Top sheet of a dispensing machine's welded frame, 1,180 wide (x) and 860 deep (y), origin front left.

- Table: x 64 to 826, y 41 to 819, its front right corner cut away at x 779, y 173.
- Two moving uprights pass through: x 25 to 60 and 830 to 865. The right one, with the hose duct on its back, sweeps y 180 to 815. Keep 25 mm finger gaps at its ends.
- Rails below: front 40 wide, rear 15, right 40, and a 5 mm bar from x 869. At the left, the 15 mm flange of a folded panel.
- Tanks hang through: 180 across at (1020, 410) and 240 at (1016, 680), the latter 500 N full. Each has four M5 fixings, at 45 degrees to the axes, on circles of 203 and 263.
- Console: M6 screws at x 945 and 1,090, y 48 and 128.
- Screws to reach below: (830, 135), (800, 61), (800, 109), (823, 63), (823, 107).
- Three 35 mm cable grommets: (1035, 80), (1095, 215), (1095, 265).
- Two valves: M3 pairs 16 apart in x, at (960, 210) and (960, 255).

150 a year.

Everything here is an outline or a hole in one plane, so the deck is a single laser-cut sheet of 3 mm S235, welded to the frame and coated with it.

One window takes the table and both uprights, with 4 mm beside each upright. At the right it runs from y 147 to 845. That leaves 33 in front of the upright and 30 behind it, so a finger is safe. The sheet fills the table's cut-away corner, where the console stands.

The tank holes are 4 larger than the tanks. The large one leaves only 25 mm of sheet beside the window, but the bar below that edge and the right rail take the 500 N. Tank fixings are self-clinching studs in 5 mm holes, so nobody holds a nut underneath.

Five 13 mm holes let a driver down to the screws below. The edges are broken on both sides, as hands and hoses meet them. Only the eight stud holes stay as cut, since the studs clinch in the metal at their rims.

CAD program (FreeCAD, mm):

```python
"""Deck."""

import math
import FreeCAD as App
import Part
from FreeCAD import Vector

CLEARANCE = {3: 3.4, 4: 4.5, 5: 5.5, 6: 6.6, 8: 9}  # ISO 273, medium
WIDTH = 1180
DEPTH = 860
TUBE = 40
TUBE_R = 3
REAR_TUBE = 15  # the rear top rail is narrow, so that the hose duct stops 30 short of it
DECK_T = 3
PAD_HOLE = 20
GROMMET_HOLE = 35
BRIDGE_X, BRIDGE_W, UPRIGHT_T, SLOT_PLAY = 445, 840, 35, 4
BRIDGE_LEFT, BRIDGE_RIGHT = BRIDGE_X - BRIDGE_W / 2, BRIDGE_X + BRIDGE_W / 2
TABLE_W = BRIDGE_W - 2 * (UPRIGHT_T + SLOT_PLAY)
Y_RANGE = (-165, 335)
Y_PADS = [(TUBE + PAD_HOLE - BRIDGE_LEFT, y) for y in (135, 450, 765)]
Y_SADDLE_Y = 395
Y_SADDLE_L = 116
Y_DRIVE_Y = 85
Y_BEARING_U = 72
Y_BEARING_T = 14
Y_BEARING_HOLES = 48
Y_INBOARD_U = 110  # a second bearing block below, whose screws lie in the open window
Y_MOTOR_SCREW_U = 42
Y_MOTOR_HOLES = 44
Y_STOP = (40, 15, 44)
Y_STOP_HOLES = 24
Y_BUFFER_L = 10
Y_BUFFER_GAP = 2
Y_STOPS = [(Y_STOP[0] / 2, Y_SADDLE_Y + end + math.copysign((Y_SADDLE_L + Y_STOP[1]) / 2 + Y_BUFFER_GAP + Y_BUFFER_L, end)) for end in Y_RANGE]
COLLAR_W = 20
RESIN = {"at": (1016, 680), "d": 240}  # 25 litres
POT = {"at": (1020, 410), "d": 180}  # 8 litres of flushing solvent
CONSOLE_W = 400
CONSOLE_D = 172
CONSOLE_X = WIDTH - CONSOLE_W / 2
DECK_WAYS = [(1035, 80), (1095, 265), (1095, 215)]
DRIVER_WAY = 13
CONSOLE_HEEL = 147  # the back leans in to here, so that the right upright stops 33 short of it
CONSOLE_TIES_X = (-35, 110)
CONSOLE_SCREWS_Y = (48, 128)
DECK_SOLENOIDS = [(960, 255), (960, 210)]  # solvent, purge air
SOLENOID_HOLES = 16


def pair(pitch, at=(0, 0)):
    """Two points side by side."""
    return [(at[0] + s * pitch / 2, at[1]) for s in (-1, 1)]


def stack(pitch, at=(0, 0)):
    """Two points, one beyond the other."""
    return [(at[0], at[1] + s * pitch / 2) for s in (-1, 1)]


def circle(pcd, count, start=0, at=(0, 0)):
    turns = [math.radians(start + k * 360 / count) for k in range(count)]
    return [(at[0] + pcd / 2 * math.cos(a), at[1] + pcd / 2 * math.sin(a)) for a in turns]


CONSOLE_SCREWS = [(CONSOLE_X + x, y) for x in CONSOLE_TIES_X for y in CONSOLE_SCREWS_Y]
Y_BEARING_SCREWS = [p for u in (Y_BEARING_U - Y_BEARING_T / 2, Y_INBOARD_U + Y_BEARING_T / 2) for p in stack(Y_BEARING_HOLES, (u, Y_DRIVE_Y))]
Y_MOTOR_SCREWS = stack(Y_MOTOR_HOLES, (Y_MOTOR_SCREW_U, Y_DRIVE_Y))
Y_STOP_SCREWS = [p for at in Y_STOPS for p in pair(Y_STOP_HOLES, at)]
DECK_SOLENOID_SCREWS = [p for at in DECK_SOLENOIDS for p in pair(SOLENOID_HOLES, at)]


def bore(places, d):
    """Cutters for through holes."""
    return [Part.makeCylinder(d / 2, DECK_T, Vector(x, y, -DECK_T)) for x, y in places]


def collar_holes(tank, at=(0, 0)):
    return circle(tank["d"] + COLLAR_W + 3, 4, 45, at)


def make_deck():
    plate = Part.makeBox(WIDTH, DEPTH, DECK_T, Vector(0, 0, -DECK_T))
    plate = plate.makeFillet(TUBE_R, [e for e in plate.Edges if abs(e.Length - DECK_T) < 1e-6])

    # the window takes the table and the slots of both uprights
    left, right, step, edge = BRIDGE_LEFT - SLOT_PLAY, BRIDGE_RIGHT + SLOT_PLAY, WIDTH - CONSOLE_W, BRIDGE_X + TABLE_W / 2
    outline = [(left, TUBE), (step, TUBE), (step, CONSOLE_D), (edge, CONSOLE_D), (edge, CONSOLE_HEEL), (right, CONSOLE_HEEL),
               (right, DEPTH - REAR_TUBE), (edge, DEPTH - REAR_TUBE), (edge, DEPTH - TUBE), (left, DEPTH - TUBE), (left, TUBE)]
    window = Part.Face(Part.makePolygon([Vector(x, y, -DECK_T) for x, y in outline]))
    plate = plate.cut(window.extrude(Vector(0, 0, DECK_T)))

    holes = []
    for tank in (RESIN, POT):
        holes += bore([tank["at"]], tank["d"] + 4)
        holes += bore(collar_holes(tank, tank["at"]), 5)  # self-clinching studs M5
    for u, y in Y_PADS + Y_BEARING_SCREWS + Y_MOTOR_SCREWS + Y_STOP_SCREWS:  # a driver's way to the screws under the console
        if y < CONSOLE_HEEL:
            holes += bore([(BRIDGE_RIGHT - u, y)], DRIVER_WAY)
    holes += bore(DECK_WAYS, GROMMET_HOLE)
    holes += bore(CONSOLE_SCREWS, CLEARANCE[6])
    holes += bore(DECK_SOLENOID_SCREWS, CLEARANCE[3])
    return plate.cut(holes)


result = make_deck()
Part.show(result)
```
